Two of these a year form the middle of sealed underwater camera heads that work at 15 bar. The part joins two end covers and carries the window.

Datum: z along the head's axis, x toward the window, camera axis at z = 0.
- The covers seat at z 46 and z -52. Each has a 123.9 spigot with a 2 mm O-ring, a flange of radius 70 and six M4 screws on radius 66, the first at 30 degrees from x.
- The window is a glass disc 70 x 10, its inner face at x 67. It seals on an O-ring, 58 bore and 2 cord.
- A retaining ring, 90 outside, sits at x 71 and holds the glass with eight M3 screws on radius 40, the first at 22.5 degrees.
- The lens is 46 across and reaches x 64. It is fitted and removed through the window's opening.

The covers' spigots set a 124 bore, and their flanges an outside radius of 70. The 8 mm wall between them sees a hoop stress of 1.5 x 70 / 8 = 13 MPa, so the screws decide it: an M4 thread in the middle leaves 2 on either side.

The round outside runs out by tangents to a flat 90 wide at x 71, as wide as the window's ring. The glass sits in a pocket 4 deep and 70.3 across, with its O-ring groove in the floor. The opening behind it is 52, so the 46 lens passes with 3 all round.

The M3 threads are 6.5 deep, which keeps their core holes from breaking into the bore. Both ends of the bore have a lead so that the O-rings slide in uncut. It is bored and milled from 6061-T6 and hard-coated against seawater.

CAD program (build123d, mm):

```python
"""Head drum."""

import functools
import math
from build123d import *

PITCH = {2: 0.4, 3: 0.5, 4: 0.7, 5: 0.8, 6: 1, 8: 1.25, 10: 1.5}
UP = (0, 0, 1)
DOWN = (0, 0, -1)
LEFT = (-1, 0, 0)


def ring_of(radius, count, first=0, z=0):
    """Points evenly round the z axis."""
    return [(radius * math.cos(a), radius * math.sin(a), z) for k in range(count) for a in [math.radians(first + 360 * k / count)]]


DRUM_R, DRUM_BORE_R, DRUM_IN, DRUM_OUT, DRUM_FLAT, DRUM_FLAT_HALF = 70, 62, 46, -52, 71, 45
DRUM_BORE = [(DRUM_BORE_R + 0.7, DRUM_IN), (DRUM_BORE_R, DRUM_IN - 2), (DRUM_BORE_R, DRUM_OUT + 2), (DRUM_BORE_R + 0.7, DRUM_OUT)]
COVER_BOLT_R = 66
CORD = 2
GROOVE_WIDTH = 2.7
GROOVE_DEPTH = 1.5
GLASS_SEAT = 67
GLASS_POCKET = 70.3
APERTURE = 52
GLASS_SEAL_BORE = 58
WINDOW_BOLT_R = 40
WINDOW_RING_THICK = 9.5
WINDOW_HOLES = ring_of(WINDOW_BOLT_R, 8, 22.5, WINDOW_RING_THICK)
DRUM_WINDOW_HOLES = [(DRUM_FLAT, y, -x) for x, y, _ in WINDOW_HOLES]
SCREW_THREAD = 11.5
WINDOW_THREAD = 6.5


def outline(points, plane=Plane.XY):
    """A sketch bounded by lines and arcs."""
    with BuildSketch(plane) as sketch:
        with BuildLine():
            for a, b in zip(points, points[1:] + points[:1]):
                if len(b) > 2:
                    RadiusArc(a[:2], b[:2], b[2])
                else:
                    Line(a[:2], b[:2])
        make_face()
    return sketch.sketch


def turn(profile, mode=Mode.ADD):
    revolve(outline(profile, Plane.XZ), Axis.Z, mode=mode)


def rod(points, d, length, way=UP, mode=Mode.ADD):
    with Locations(*[Plane(origin=p, z_dir=way) for p in points]):
        Cylinder(d / 2, length, align=(Align.CENTER, Align.CENTER, Align.MIN), mode=mode)


def drill(points, d, depth, way=DOWN):
    rod(points, d, depth, way, Mode.SUBTRACT)


def core_depth(d, thread):
    return thread + 2 * PITCH[d]


def tap(points, d, thread, way=DOWN):
    """Blind tapped holes, with their core holes running on."""
    drill(points, d, thread, way)
    drill(points, d - PITCH[d], core_depth(d, thread), way)


def face_groove(point, bore, way=DOWN):
    """For an O-ring of that bore and a 2 mm cord."""
    with BuildSketch(Plane(origin=point, z_dir=way)) as ring:
        Circle((bore + CORD + GROOVE_WIDTH) / 2)
        Circle((bore + CORD - GROOVE_WIDTH) / 2, mode=Mode.SUBTRACT)
    extrude(ring.sketch, GROOVE_DEPTH, dir=way, mode=Mode.SUBTRACT)


@functools.cache
def drum_outline():
    """A circle, drawn out by tangents to the flat for the window."""
    angle = math.atan2(DRUM_FLAT_HALF, DRUM_FLAT) + math.acos(DRUM_R / math.hypot(DRUM_FLAT, DRUM_FLAT_HALF))
    x, y = DRUM_R * math.cos(angle), DRUM_R * math.sin(angle)
    return outline([(DRUM_FLAT, -DRUM_FLAT_HALF), (DRUM_FLAT, DRUM_FLAT_HALF), (x, y), (-DRUM_R, 0, -DRUM_R), (x, -y, -DRUM_R)])


with BuildPart() as part:
    extrude(Plane.XY.offset(DRUM_OUT) * drum_outline(), DRUM_IN - DRUM_OUT, dir=UP)
    turn([(0, DRUM_IN), *DRUM_BORE, (0, DRUM_OUT)], Mode.SUBTRACT)
    drill([(DRUM_FLAT, 0, 0)], GLASS_POCKET, DRUM_FLAT - GLASS_SEAT, LEFT)
    drill([(DRUM_FLAT, 0, 0)], APERTURE, 20, LEFT)
    face_groove((GLASS_SEAT, 0, 0), GLASS_SEAL_BORE, LEFT)
    tap(DRUM_WINDOW_HOLES, 3, WINDOW_THREAD, LEFT)
    tap(ring_of(COVER_BOLT_R, 6, 30, DRUM_IN), 4, SCREW_THREAD)
    tap(ring_of(COVER_BOLT_R, 6, 30, DRUM_OUT), 4, SCREW_THREAD, UP)

result = part.part
```
